Needed: 20,000 handles a year, for lifting a full filter basket out of a pool robot.
1. It pivots on two 3 mm grooved pins, put in from outside through 3.2 mm holes in the basket's collar. The pins must turn with the handle.
2. The collar's opening is 174.8 × 84.8 mm at the pins' height, with its corners cut off at 45°, 11.4 mm along each side. The pins sit halfway along its long sides, 7.5 mm above the basket's top.
3. Folded to either side, the handle rests on posts 5.3 mm above that top, and stays below a foam seal. This is squeezed to 12.5 mm on the collar, and its free edge, 2 mm inside the collar, can hang to 11 mm.
4. Four fingers of an adult hand go through it.
5. Load: about 15 N, with the dirt and the basket.
6. It is always wet, with chlorine.

Since the pins must be tight in the handle, its eyes have to grip without creeping loose or splitting, which suits acetal. Chlorine attacks acetal slowly, though, and first where it is strained, as in these eyes. So it has to be a copolymer grade, and handles with their pins in must still be soaked in dosed pool water to show how long they last. It is moulded in one piece, and two pins in the tool form the bores, 2.95 mm for a 3 mm grooved pin.

The bow is 174 mm wide, which leaves about 0.4 mm each side in the collar, and reaches 39 mm from the pivot, 3.4 mm short of the opening's long side. Between its legs there are 158 mm for the fingers, and from the pins to the crossbar 28 mm, over the open basket. Four fingers of a man's hand are about 80 mm wide side by side and 20 mm thick, so they go through. With the pins in the collar's long sides, where need 2 has them, the bow could be only 84 mm wide and would leave 68 mm, 12 mm too little, and slimmer legs gain too little in an 84.8 mm opening. So this handle takes its pins in the middle of the short sides, and the collar's designer is asked to move both 3.2 mm holes there, at the same height. Until they are moved, it doesn't fit the collar. The posts can stay: the crossbar laps them by about 3 mm.

It is 4.4 mm thick, so that it lies on the posts with its middle level with the pins. The 6.6 mm eyes are its highest point and stay 1.7 mm under the squeezed seal and 0.2 mm under its free edge. The crossbar is 11 mm deep in the direction of the pull: 15 N over its 166 mm span gives about 7 MPa. The bow's sides slope 3° each way from the middle, which frees it from the mould.

CAD program (build123d, mm):

```python
"""Basket handle. Drawn folded down, about its pins."""

import math
from build123d import *

CUT = Mode.SUBTRACT
SIDES = (1, -1)  # both ways from the middle
DRAFT = 1.0
BASKET_X = 97  # half the basket's length
BASKET_WALL = 2
COLLAR_INSET = 7.5
HANDLE_REACH = 39
HANDLE_T = 4.4
HANDLE_EYE = 6.6
HANDLE_BORE = 2.95


def tan(degrees):
    return math.tan(math.radians(degrees))


def outline(corners, inset=0):
    """A face through corners (x, y, radius), moved in all round by inset."""
    points = [Vector(*c[:2]) for c in corners]
    hand = math.copysign(1, sum(a.cross(b).Z for a, b in zip(points, points[1:] + points[:1])))
    edges, ends = [], []
    for k, corner in enumerate(corners):
        come, go = (points[k] - points[k - 1]).normalized(), (points[(k + 1) % len(points)] - points[k]).normalized()
        turn = math.atan2(come.cross(go).Z, come.dot(go))
        left = Vector(0, 0, 1).cross(come + go).normalized()
        tip = points[k] + left * (hand * inset / math.cos(turn / 2))
        if len(corner) > 2 and corner[2]:
            radius = max(corner[2] - inset * math.copysign(1, hand * turn), 0.3)
            run, sag = radius * math.tan(abs(turn) / 2), radius * (1 / math.cos(turn / 2) - 1)
            ends.append((tip - come * run, tip + left * math.copysign(sag, turn), tip + go * run))
        else:
            ends.append((tip,))
    for this, following in zip(ends, ends[1:] + ends[:1]):
        edges += [Edge.make_three_point_arc(*this)] if len(this) > 1 else []
        edges.append(Edge.make_line(this[-1], following[0]))
    return Face(Wire(edges))


def prism(corners, start, end, draft=DRAFT, inset=0, shape=outline):
    """The outline at z = start, drawn to z = end, and narrowing that way by the draft."""
    body = Solid.extrude(Pos(0, 0, start) * shape(corners, inset), (0, 0, end - start))
    if not draft:
        return body
    walls = [f for f in body.faces() if abs(f.normal_at().Z) < 0.5]
    return body.draft(walls, Plane((0, 0, start), z_dir=(0, 0, end - start)), draft)


def boss(diameter, start, end, at=(0, 0), draft=0.6):
    """A round boss or core pin, of that diameter at z = start, narrowing toward z = end."""
    plane, length = Plane((*at[:2], start), x_dir=(1, 0, 0), z_dir=(0, 0, end - start)), abs(end - start)
    return Solid.make_cone(diameter / 2, diameter / 2 - length * tan(draft), length, plane) if draft else Solid.make_cylinder(diameter / 2, length, plane)


def hole(diameter, start, end, at=(0, 0)):
    return boss(diameter, start, end, at, 0)


HANDLE_HALF = BASKET_X - COLLAR_INSET - BASKET_WALL - 0.5  # the pins are in the collar's short sides, so that four fingers fit between the legs

half, leg = HANDLE_HALF, 8
bow = [(0, -half), (HANDLE_REACH, -half, 16), (HANDLE_REACH, half, 16), (0, half), (0, half - leg), (HANDLE_REACH - 11, half - leg, 8), (HANDLE_REACH - 11, leg - half, 8), (0, leg - half)]
with BuildPart() as handle:
    add([prism(bow, 0, way * HANDLE_T / 2, 3) for way in SIDES])
    add([Plane.XZ * hole(HANDLE_EYE, s * (half - leg), s * half) for s in SIDES])
    add(Plane.XZ * hole(HANDLE_BORE, -half, half), mode=CUT)

result = handle.part
```
